- What it does: centres a thin copper strip under a pick-up tool, by one of the strip's index holes. Two work together, 160 mm apart.
- Datum: the lower face of the tool's aluminium pad, which is 6 mm thick and carries the pin in a 3 mm through hole. Nothing may stand above the pad.
- The strip is 0.25 mm thick. Its underside is carried 5 mm below the datum. Its holes are 2.15 mm.
- Before pick-up the strip may lie 0.5 mm aside.
- At the tool's lowest point, a hot plate lies 7 mm below the datum.
- Sideways load: 1.5 N for the pair, when the tool stops hard. It enters a fresh strip every few seconds, all day.
- 80 needed a year.

The pin slides through copper strips all day, so it is turned from 420 stainless steel and hardened, then tumbled so that no burr scrapes the holes.

Its working end is 1.9 mm, which leaves 0.25 mm in the strip's hole: close enough to place the strip, loose enough for it to drop off by its own weight. This diameter runs 5 mm down, just to the underside of the carried strip. A 1.6 mm cone follows, ending in a 0.5 mm point. The cone finds a hole that lies up to (2.15 − 0.5) / 2 = 0.8 mm aside, against the 0.5 mm expected. Together they reach 6.6 mm below the pad, 0.4 mm short of the hot plate, so the cone can't be much longer.

The shank is 6 mm long, flush with the pad's top, and knurled to 3.04 mm for a press fit in the 3 mm hole.

CAD program (build123d, mm):

```python
"""Pilot pin, drawn point up: z = 0 is the shank's end, flush with the pad's top, and the pad's lower face is at z = 6."""

from build123d import *

PRESS = 0.02
EDGE, PIN_EDGE = 0.5, 0.3  # lead-in on plain turned ends, and on knurled shanks
BACKING_PAD = (208, 62, 6)
PIN_SEAT, PIN_TIP = 3, (0.5, 1.6)  # hole for the knurled shank, and the cone that finds the strip's hole
PILOT_PIN = [(PIN_SEAT + 2 * PRESS, BACKING_PAD[2]), (1.9, 5 + PIN_TIP[1])]


def outline(points, radius=0):
    if sum(a[0] * b[1] - a[1] * b[0] for a, b in zip(points, [*points[1:], points[0]])) < 0:
        points = points[::-1]
    with BuildSketch() as sketch:
        Polygon(*points, align=None)
        if radius:
            fillet(sketch.vertices(), radius)
    return sketch.sketch


def turned_profile(steps, edge=EDGE, tip=None):
    """(radius, z) along a turned piece of (diameter, length) steps, chamfered at both ends. tip: the diameter and length of a cone at its top."""
    points, z = [], 0
    for d, length in steps:
        points += [(d / 2, z), (d / 2, z + length)]
        z += length
    first, last = points[0][0], points[-1][0]
    point, cone = tip or (2 * (last - edge), edge)
    return [(first - edge, 0), (first, edge), *points[1:-1], (last, z - cone), (point / 2, z)] if edge else points


def turned(steps, bore=0, z=0, edge=EDGE, tip=None):
    points = [(r, h + z) for r, h in turned_profile(steps, edge, tip)]
    revolve(Plane.XZ * outline([(bore / 2, z), *points, (bore / 2, points[-1][1])]), Axis.Z)


steps = PILOT_PIN
tip = PIN_TIP

with BuildPart() as part:
    turned(steps, edge=PIN_EDGE, tip=tip)

result = part.part
```
